A 44 kg battery stands on a flat 6 mm steel deck and must not walk sideways. Your part locates it there.

Origin at the middle of the battery's footprint, on the deck; x forward, y left. The battery is 300 mm long in x, 480 mm wide in y and 225 mm high, with handles on its side faces from 160 mm up. Two steel straps, 40 mm wide, come down its front and rear faces at y ±130. Their inner faces stand at x ±150.2, and they hold the battery down and fore and aft.

Design for 1 g sideways, about 430 N. The battery is lowered in from above. Rain can drip in and must not collect. We build 300 a year, and the part stays on the deck for good.

Only sideways location is left to do, as the straps see to the rest. A shallow channel is enough: 2 mm DC01, laser cut with two bends, welded to the deck and powder coated with it.

The lips stand 486 mm apart inside, which gives the battery 3 mm on each side as it is lowered in. They are 25 mm high, far below the handles. If all 430 N pressed on the top edge of one lip, the moment at its root would be 430 x 23 = 9.9 N m, or 51 MPa over the 290 mm length.

The channel is 290 mm long, 10 mm shorter than the battery. The straps can therefore run straight down to the deck, clear of the tray's ends by 5 mm. Front and rear stay open, so water runs out.

The model, in FreeCAD:

```python
"""Battery tray."""

import FreeCAD as App
import Part
from FreeCAD import Vector

BATTERY = (300, 480, 225)
TRAY_T = 2

y = BATTERY[1] / 2 + 2 * TRAY_T
x = BATTERY[0] / 2 - 5
outer = y + TRAY_T / 2
inner = y - TRAY_T / 2

section = Part.Face(Part.makePolygon([
    Vector(-x, -outer, 25),
    Vector(-x, -outer, 0),
    Vector(-x, outer, 0),
    Vector(-x, outer, 25),
    Vector(-x, inner, 25),
    Vector(-x, inner, TRAY_T),
    Vector(-x, -inner, TRAY_T),
    Vector(-x, -inner, 25),
    Vector(-x, -outer, 25),
]))
tray = section.extrude(Vector(2 * x, 0, 0))

# The bends, with one inside radius
for z, radius in ((TRAY_T, TRAY_T), (0, 2 * TRAY_T)):
    bends = [e for e in tray.Edges
             if abs(e.BoundBox.XLength - 2 * x) < 0.01
             and abs(e.CenterOfMass.z - z) < 0.01]
    tray = tray.makeFillet(radius, bends)

result = tray
Part.show(result)
```
